- Common terminal for the earth wires of a panelboard with 18 breaker spaces: up to one wire for each space, the feeder's earth wire, and some spare places.
- Wires are copper, 14 to 4 AWG; the largest is 5.9 across and has 21 mm² of metal. Each must be held and released on its own, with a screwdriver from the front.
- It lies upright on two metal tabs, which connect it to the box. Each tab has an M5 thread, 115.5 above or below the bar's middle. The screw uses a conical washer 11 across.
- Room from the bar's axis: 41 to the chassis on one side, 59 to the box's wall on the other. Wires may come from either side.
- It carries current only in an earth fault.
- Volume: 3,000 a year.

Up to nineteen wires come in, and each needs a place of its own. The bar has 28 positions at a pitch of 11. Two of them take the fixing screws, which leaves 26 for wires.

It is sawn from 12 × 15 aluminium bar, cross drilled, tapped and tinned; 3,000 a year needs no special tool. Each wire goes into a 6.5 bore, which takes 4 AWG, under an M6 screw from the front. The 15 height is made up of 1.75 under the bore, the bore itself, and 6.75 of thread, a little over one diameter. Between bores 4.5 of metal remains.

The weakest section is at a wire's place: 12 × 15 less bore and thread leaves about 61 mm². Aluminium 6061-T6 conducts about 43% as well as copper, so this is worth some 26 mm² of copper. That is about a quarter more than the largest wire, so the wire stays the weaker part in a fault.

The two fixing positions, at ±115.5, have no cross bore. Their M5 screws pass through solid metal in 5.5 holes, and the 11 mm washers fit on the 12 mm width.

The model, in CadQuery:

```python
"""Earth bar."""

import cadquery as cq

CLEAR_M5 = 5.5
WAYS, WAY_PITCH, WAY_D, WAY_DEPTH, TERMINAL_W, EARTH_H = 28, 11, 6.5, 10, 12, 15
WIRE_SCREW_D = 6
TERMINAL_L = WAYS * WAY_PITCH + 4
WAY_YS = [(k - (WAYS - 1) / 2) * WAY_PITCH for k in range(WAYS)]
EARTH_FIXINGS = (WAY_YS[-4],)


def wire_ys(fixings):
    return [y for y in WAY_YS if abs(y) not in fixings]


def fixing_ys(fixings):
    return [y for y in WAY_YS if abs(y) in fixings]


fixings = EARTH_FIXINGS
height = EARTH_H

ways = (
    cq.Workplane("YZ")
    .pushPoints([(y, height - WAY_DEPTH) for y in wire_ys(fixings)])
    .circle(WAY_D / 2)
    .extrude(TERMINAL_W, both=True)
)

bar = (
    cq.Workplane("XY")
    .box(TERMINAL_W, TERMINAL_L, height, centered=(True, True, False))
    .cut(ways)
    .faces(">Z")
    .workplane(origin=(0, 0, height))
    .pushPoints([(0, y) for y in wire_ys(fixings)])
    .hole(WIRE_SCREW_D, WAY_DEPTH)  # M6
    .faces(">Z")
    .workplane(origin=(0, 0, height))
    .pushPoints([(0, y) for y in fixing_ys(fixings)])
    .hole(CLEAR_M5)
)

result = bar
```
